A servo motor stands on a plate outside a robot's elbow, and this cover keeps spatter and dust off it. The plate measures 94 × 64 mm with 14 mm corners. From a datum on its centre line, it spans −56 to 38 mm along, with M4 threads at −52 mm on the line and at 24 mm, 28 mm to each side. A gasket 1.2 mm thick when squeezed lies between. The motor is 46 mm square, centred at −18.4 mm, and 154 mm tall with its sockets. A power socket on its side reaches to 18 mm along, at a height of 106 mm. Two leads of 5 and 4 mm enter by a grommet for a 25 mm hole. 500 covers are needed each year.

The cover carries no load, but it is deep and has to seal along its whole rim. I mould it in ABS with 2 mm walls and follow the plate's outline.

At 164 mm high it clears the sockets by about 9 mm, gasket included. The draft is only 1°, because it takes 2.9 mm off each side at the top and the motor still needs its room.

Screws in closed wells would need mould pins 8 mm thick and over 160 mm long. Instead, each screw stands at the foot of a flute that is open to the side, one in the end wall and two in the corners. The foot there is 2.5 mm thick, so 10 mm screws do, and a straight key reaches them.

The 25 mm hole for the leads is in the top, at 12 mm along, on the side where the power socket stands.

The part in CadQuery (millimetres):

```python
"""J4 motor cover."""

import math
import cadquery as cq

DRAFT = 1
WELL_DRAFT, FLUTE_SPREAD, FLUTE_REACH, FLUTE_WALL = 0.75, 15, 40, 2  # wells and open flutes for the covers' screws
NIP = 0.2
CLEARANCE, HEAD = 4.5, 7  # M4
LENGTH, WIDTH, CORNER = 94, 64, 14
HEIGHT, EDGE, WALL, SEAT = 164, 10, 2, 2.5
J4_COVER_SCREWS = [(-52, 0), (24, 28), (24, -28)]
OPENINGS = [(180, FLUTE_SPREAD), (55, 55), (-55, 55)]  # one in the end, two in the corners
J4_ENTRY = (12, 0, 164)
ENTRY_D = 25


def sin(degrees):
    return math.sin(math.radians(degrees))


def cos(degrees):
    return math.cos(math.radians(degrees))


def tan(degrees):
    return math.tan(math.radians(degrees))


def drafted(inset, height, edge=0):
    """A pad on the cover's plan, moved inward, that narrows upward; edge rounds its top."""
    foot, top = (
        cq.Sketch().rect(LENGTH - 2 * by, WIDTH - 2 * by).vertices().fillet(CORNER - by)
        for by in (inset, inset + height * tan(DRAFT))
    )
    pad = (
        cq.Workplane("XY", origin=(-9, 0, 0))
        .placeSketch(foot, top.moved(cq.Location(cq.Vector(0, 0, height))))
        .loft(ruled=True)
    )
    return pad.faces(">Z").edges().fillet(edge) if edge else pad


def flute(x, y, way, spread, r, height):
    """A round-bottomed notch about a screw. It opens at the angle way."""
    notch = cq.Workplane(cq.Plane((x, y, 0), (cos(way), sin(way), 0), (0, 0, 1)))
    for level in (0, height):
        wide = r + level * tan(WELL_DRAFT)
        back, side = -wide * sin(spread), wide * cos(spread)
        mouth, half = back + FLUTE_REACH * cos(spread), side + FLUTE_REACH * sin(spread)
        notch = (
            notch.workplane(offset=level)
            .moveTo(mouth, half)
            .lineTo(back, side)
            .threePointArc((-wide, 0), (back, -side))
            .lineTo(mouth, -half)
            .close()
        )
    return notch.loft(ruled=True)


def fluted(body, behind, radius):
    """Cuts the flutes and rounds the corners where they meet the body."""
    r = (HEAD + 1) / 2 + behind
    flutes = cq.Workplane("XY").newObject(
        [flute(*spot, *opening, r, HEIGHT + 1).val() for spot, opening in zip(J4_COVER_SCREWS, OPENINGS)]
    )
    old = cq.Compound.makeCompound(body.edges().vals() + flutes.edges().vals())

    def is_corner(edge):
        middle = cq.Vertex.makeVertex(*edge.positionAt(0.5).toTuple())
        return edge.Center().z > SEAT and old.distance(middle) > 1e-4

    return body.cut(flutes).edges().filter(is_corner).fillet(radius)


# Its screws sit at the foot of flutes that are open to the side. Their corners are rounded by half a wall inside, and by one wall more outside.
outside = fluted(drafted(0, HEIGHT, EDGE), 0, 1.5 * FLUTE_WALL).union(drafted(NIP, SEAT))
room = fluted(drafted(WALL, HEIGHT - WALL, EDGE - WALL), FLUTE_WALL, FLUTE_WALL / 2)

screw_holes = cq.Workplane("XY").pushPoints(J4_COVER_SCREWS).circle(CLEARANCE / 2).extrude(SEAT)
entry = cq.Workplane("XY", origin=J4_ENTRY).circle(ENTRY_D / 2).extrude(-WALL)

result = outside.cut(room).cut(screw_holes).cut(entry)
```
